This is the pivot of a rover's elbow, and it turns with the forearm. From the elbow's middle, two 6801 bearings (12 × 21 × 5 mm) lie at 35 to 40 mm on either side, in the upper arm. Between their inner rings sits the forearm's rope drum, 70 mm long with a 12 mm bore; shaft, rings and drum must be clamped into one stack. At one end the clamping screw is an M5 × 10 with a wide washer, 15 mm across and 1.2 mm thick, and its head holds a magnet for an angle sensor, so nothing else may sit there. At the other end the shaft may stand out up to 5 mm beyond the bearing. That side is open at assembly: the shaft goes in from there, and a tool must be able to hold it while the screw is tightened. The ropes load the elbow with about 500 N. The site is dusty and sometimes damp; two a year are needed.

The shaft is a long bolt with a ground-like fit, so I turn it from 303 stainless, which needs no coating that would spoil the bearing seats. It is 0.01 mm under 12 mm and slides through rings and drum by hand.

A head of 15 mm diameter and 2 mm thickness pulls on the first inner ring and stays clear of the outer one. The far end stops 0.2 mm short of the second ring's face. Its washer therefore presses on the ring and not on the shaft, and the whole stack is clamped. The M5 thread there is 11 mm deep, for the 10 mm screw.

So thin a head has no room for spanner flats. An 8 mm hexagon socket, 4 mm deep, goes through it into the shaft instead, drilled first and then broached.

Strength is no issue. Even without the drum's support, 250 N at each bearing would bend the 12 mm section at only about 55 MPa.

The part in OpenSCAD (millimetres):

```openscad
// Elbow shaft. A key in its head holds it while its screw is tightened.

$fn = 96;

PITCH = 0.8;  // M5
LEAD_IN = 0.4;
SLIP = 0.04;  // a quarter of it comes off this shaft, so that it slides into its bores
B6801 = [12, 21, 5];
SOCKET_W = 68;
CHEEK_T = 2;
BOSS_H = 4;
ELBOW_HEAD_D = 15;
ELBOW_HEAD_T = 2;
ELBOW_SOCKET = [8, 4];
ELBOW_SOCKET_DRILL = 8.2;
eps = 0.01;

CHEEK_IN = SOCKET_W / 2;
BEARING_IN = CHEEK_IN + CHEEK_T + BOSS_H - B6801[2];

end = BEARING_IN + B6801[2];
d = B6801[0] - SLIP / 4;
head = end + ELBOW_HEAD_T;
af = ELBOW_SOCKET[0];
depth = ELBOW_SOCKET[1];

module drill(d, depth) {
    translate([0, 0, -depth - eps])
        cylinder(d = d, h = depth + 2 * eps);
}

// Blind threads, with the tap drill three pitches deeper.
module tap(d, depth) {
    drill(d - PITCH, depth + 3 * PITCH);
    drill(d, depth);
}

module hex_socket(af, z, depth) {
    translate([0, 0, z - depth])
        cylinder(d = af / cos(30), h = depth + eps, $fn = 6);
}

// The shaft and its head, with a lead-in on the outer corners.
module blank() {
    r = d / 2;
    head_r = ELBOW_HEAD_D / 2;
    rotate_extrude()
        polygon([
            [0, 0.2 - end],
            [r - LEAD_IN, 0.2 - end],
            [r, 0.2 - end + LEAD_IN],
            [r, end],
            [head_r - LEAD_IN, end],
            [head_r, end + LEAD_IN],
            [head_r, head - LEAD_IN],
            [head_r - LEAD_IN, head],
            [0, head]
        ]);
}

module socket_drill() {
    r = ELBOW_SOCKET_DRILL / 2;
    rotate_extrude()
        polygon([
            [0, head - depth - 1 - 0.3 * ELBOW_SOCKET_DRILL],
            [r, head - depth - 1],
            [r, head + eps],
            [0, head + eps]
        ]);
}

difference() {
    blank();
    socket_drill();
    hex_socket(af, head, depth);
    translate([0, 0, 0.2 - end])
        rotate([180, 0, 0])
            tap(5, 11);
}
```
